- Carries a robot car's camera, lamp board and ultrasonic board on a turntable that swings 45° each way at up to 600°/s.
- Datum: turntable's top face on its axis, which leans back 20°; x rearward, z up.
- Turntable: M3 screws 32 to each side, into spacers below. Two screw heads, 4.2 across and 1.8 high, stand 10 to each side.
- Camera: 14 mm lens barrel, centred at x −0.7, z 25.8, looking 6° above level. Its board lies 10 behind that point, with holes 12 to each side and 12 below the lens.
- Lamp board: level, underside at z 45.2, M3 holes at x 10.5, y ±13. Its four-way socket's soldered tails stick out below at x 14.2. The ultrasonic board stands on top of it.
- Turntable, mast and head together: about 48 g.
- Indoor use, 400 a year.

Three mounting planes meet here: the raked turntable, a camera tilted by 6° and a level board. A PLA print joins them in one piece. It lies on its front face, so the layers run up the mast and the swinging head doesn't pull them apart.

The panel is 3.5 thick and 28 wide, with a rib along each side. A 14.3 hole takes the lens, and two bosses hold the camera board 10 behind the front face.

The foot is 72 long to reach the turntable's outer screws. Their heads sink into counterbores that leave 2.5 of plastic to clamp. Two pockets 2.1 deep clear the inner screw heads.

On top a level ledge, 2.6 thick, carries the lamp board. A notch 12 wide and 3.5 deep, open at the rear edge, makes room for the socket's tails.

CAD program (FreeCAD, mm):

```python
"""Mast.

Origin: on the front face, at the lens's centre. x runs back from that face and z up it, both tilted 6° from the brief's axes.
The brief's datum lies at x 3.4, z -25.6 here.
STEER, MAST, LEDGE_Z, LEDGE_REAR, HEAD_POSTS and HEAD_SOCKET_X are places on the car: x rearward from its rear axle, z up from the floor.
"""

import FreeCAD as App
import Part
from FreeCAD import Vector

PLATE = 2
M3_CLEAR = 3.4
SMALL_PILOT = 1.8
SIDES = (-1, 1)  # left, right
RAKE = 20
WHEELBASE = 177.5
FRONT_R = 29
STEER = App.Placement(Vector(-WHEELBASE, 0, FRONT_R), App.Rotation(Vector(0, 1, 0), RAKE))
SERVO_U = 57.5
ARM = 32
BAR_W = 91.5
BAR_R = 4
HORN_SCREWS = (-10, 10)
MAST = App.Placement(Vector(-92.2, 0, 123), App.Rotation(Vector(0, 1, 0), 6))  # on the front face, at the lens
MAST_HALF, PANEL_HALF, PANEL, FOOT_TOP, FOOT_DEPTH, FOOT_SEAT = 16.7, 14, 3.5, -22.3, 8.5, 2.5
LENS_D = 14
CAMERA_HOLES = 12
CAMERA_X = 10
LEDGE_Z, LEDGE, LEDGE_REAR = 142.4, 2.6, -76
HEAD_POSTS = [(-81, 13 * s) for s in SIDES]
HEAD_SOCKET_X = -77.3
LEDGE_NOTCH, PANEL_BEVEL = (4.4, 12), 2.2  # the notch takes the tails of the lamp board's socket


def block(x0, x1, y0, y1, z0, z1):
    return Part.makeBox(x1 - x0, y1 - y0, z1 - z0, Vector(x0, y0, z0))


def prism(points, direction):
    return Part.Face(Part.makePolygon(points + points[:1])).extrude(direction)


def placed(shape, placement):
    return shape.transformed(placement.toMatrix())


level = MAST.inverse() * App.Placement(Vector(0, 0, LEDGE_Z), App.Rotation())
table = MAST.inverse() * STEER * App.Placement(Vector(SERVO_U, 0, BAR_W + PLATE), App.Rotation())
low, neck, high, end = -28, 17, 21, ARM + BAR_R
X = Vector(1, 0, 0)

# the camera's holes break through these bevels
panel = prism([Vector(x, y, low) for x, y in (
    (0, PANEL_BEVEL - PANEL_HALF), (PANEL_BEVEL, -PANEL_HALF), (PANEL, -PANEL_HALF),
    (PANEL, PANEL_HALF), (PANEL_BEVEL, PANEL_HALF), (0, PANEL_HALF - PANEL_BEVEL),
)], Vector(0, 0, high - low))
solids = [block(0, PANEL, -PANEL_HALF, PANEL_HALF, neck, high)]

# side ribs
rib = [(PANEL_BEVEL, low), (FOOT_DEPTH, low), (7, 5), (PANEL, neck), (PANEL, high), (0, high), (0, neck), (PANEL_BEVEL, CAMERA_HOLES + 2)]
for s in SIDES:
    solids.append(prism([Vector(x, s * PANEL_HALF, z) for x, z in rib], Vector(0, s * (MAST_HALF - PANEL_HALF), 0)))

solids.append(block(0, FOOT_DEPTH, -end, end, low, FOOT_TOP))
solids.append(placed(block(LEDGE_REAR - 13, LEDGE_REAR, -MAST_HALF, MAST_HALF, -LEDGE, 0), level))

# bosses for the camera board
for s in SIDES:
    solids.append(Part.makeCylinder(2.4, CAMERA_X - PANEL, Vector(PANEL, CAMERA_HOLES * s, -CAMERA_HOLES), X))

body = panel.multiFuse(solids)
body = body.cut(placed(block(-200, 0, -50, 50, 0, 50), level))
body = body.cut(placed(block(-50, 50, -50, 50, -50, 0), table))
body = body.removeSplitter()

cuts = [Part.makeCylinder(LENS_D / 2 + 0.15, CAMERA_X, Vector(0, 0, 0), X)]
for y in SIDES:
    for z in SIDES:
        cuts.append(Part.makeCylinder(SMALL_PILOT / 2, CAMERA_X, Vector(0, CAMERA_HOLES * y, CAMERA_HOLES * z), X))

for x, y in HEAD_POSTS:
    cuts.append(placed(Part.makeCylinder(M3_CLEAR / 2, LEDGE, Vector(x, y, -LEDGE)), level))
length, width = LEDGE_NOTCH
notch = block(HEAD_SOCKET_X - length / 2, HEAD_SOCKET_X + length / 2, -width / 2, width / 2, -LEDGE, 0)
notch = notch.makeFillet(0.8, [e for e in notch.Edges if e.BoundBox.ZLength > LEDGE / 2])
cuts.append(placed(notch, level))

for s in SIDES:
    cuts.append(placed(Part.makeCylinder(M3_CLEAR / 2, FOOT_SEAT + 3, Vector(0, ARM * s, 0)), table))
    cuts.append(placed(Part.makeCylinder(3, 8, Vector(0, ARM * s, FOOT_SEAT)), table))
for y in HORN_SCREWS:  # room for the horn screws' heads
    cuts.append(placed(Part.makeCylinder(2.4, 2.1, Vector(0, y, 0)), table))

for tool in cuts:
    body = body.cut(tool)

result = body.removeSplitter()
Part.show(result)
```
